When a server is locked out on its rails, the technician pulls this piece to let it go back in. He has to find it at a glance.

Datum: its rest position in x (forward positive), the rail's mid-height in y, and depth measured from the inner face of the rail's web. The web is 1.21 mm thick and has two slots, 16.6 × 3.2 mm, centred at x 0, y ±4.1. The piece moves 5 mm forward and must stay captive. The server's wall is 0.8 mm beyond the web's outer face.

It draws a 0.76 mm strip that lies against the web below y −6.2, by a 1.8 mm hole at (0, −8.05). A spring draws the strip back to a stop, which sets the rest position. The rail's flanges come in to y ±9.9. As the rail runs, a fixed block passes beyond y 6.6 and a bar at a depth of 3.4 mm. Finger force is up to 30 N. Make 120,000 a year.

Acetal slides on steel without grease and can be moulded in blue, which marks the place to pull. One moulding does the work of a grip, a guide and a pin.

Two posts, 6.6 mm long and 2.8 mm wide, run in the slots. Their length leaves 5 mm of travel each way: the slot ends stop the pull, and the strip's own stop keeps the piece from going back past its rest position. After assembly the posts are heat staked into heads 4.2 mm wide, which can't pass the 3.2 mm slots. The heads stand 0.5 mm above the web and stay clear of the server's wall.

The finger plate is 19 mm long and 1 mm thick, with three low ribs for grip. It ends at y 6, inside the passing block, and at a depth of 2.2 mm, clear of the bar. A thicker pad fills the space up to the web, except where the strip lies. There a 1.7 mm pin goes into the strip's hole.

CAD program (OpenSCAD, mm):

```openscad
/*
Release slider. Its posts run in two slots of the inner rail and are staked behind it; it frees the lock when pulled only.

The rest position is at x = -55. z points to the server: the web's inner face is at z = 8.39, so the brief's depth is 8.39 - z.
*/

$fn = 96;

T = 1.21;
STRIP_T = 0.76;
SLIDE_W = 9.6;
INNER_Z = SLIDE_W - T;
STRIP_Y = [-9.9, -6.2];
STRIP_Z = [7.55, 6.7];
STRIP_HOLE = 1.8;
SLIDER_X = -55;
SLIDER_POST = 6.6;
SLOT_Y = 4.1;
SLOT_W = 3.2;
eps = 0.01;

// A ribbed tab whose pin, at x, draws a strip.
module finger_tab(x, xs, strip_z) {
    under = strip_z - 0.05;
    top = INNER_Z - 0.05;
    low_y = STRIP_Y[0] + 0.3;
    step_y = STRIP_Y[1] + 0.15;

    // tab
    translate([xs[0], 0, 0])
        rotate([90, 0, 90])
            linear_extrude(height = xs[1] - xs[0])
                polygon([
                    [low_y, under - 1], [6, under - 1], [6, top],
                    [step_y, top], [step_y, under], [low_y, under]
                ]);

    // pin
    translate([x, (STRIP_Y[0] + STRIP_Y[1]) / 2, under - eps])
        cylinder(r = STRIP_HOLE / 2 - 0.05, h = STRIP_T + eps);

    // ribs
    for (rib = [1, 3.6, 6.2])
        translate([xs[0] + rib, -5, under - 1 - 0.35])
            cube([1.2, 10, 0.35 + eps]);
}

staked = true;

width = SLOT_W - 0.4;
face = SLIDE_W + 0.1;
head = 0.4;
over = 1.4;
post_top = face + head * (staked ? 1 : 1 + over / width);

module posts() {
    for (y = [SLOT_Y, -SLOT_Y])
        translate([SLIDER_X, y, STRIP_Z[0]])
            linear_extrude(height = post_top - STRIP_Z[0])
                square([SLIDER_POST, width], center = true);
}

module heads() {
    for (y = [SLOT_Y, -SLOT_Y])
        translate([SLIDER_X, y, face])
            linear_extrude(height = head)
                square([SLIDER_POST, width + over], center = true);
}

module slider() {
    union() {
        finger_tab(SLIDER_X, [SLIDER_X - 7, SLIDER_X + 12], STRIP_Z[0]);
        posts();
        if (staked) heads();
    }
}

slider();
```
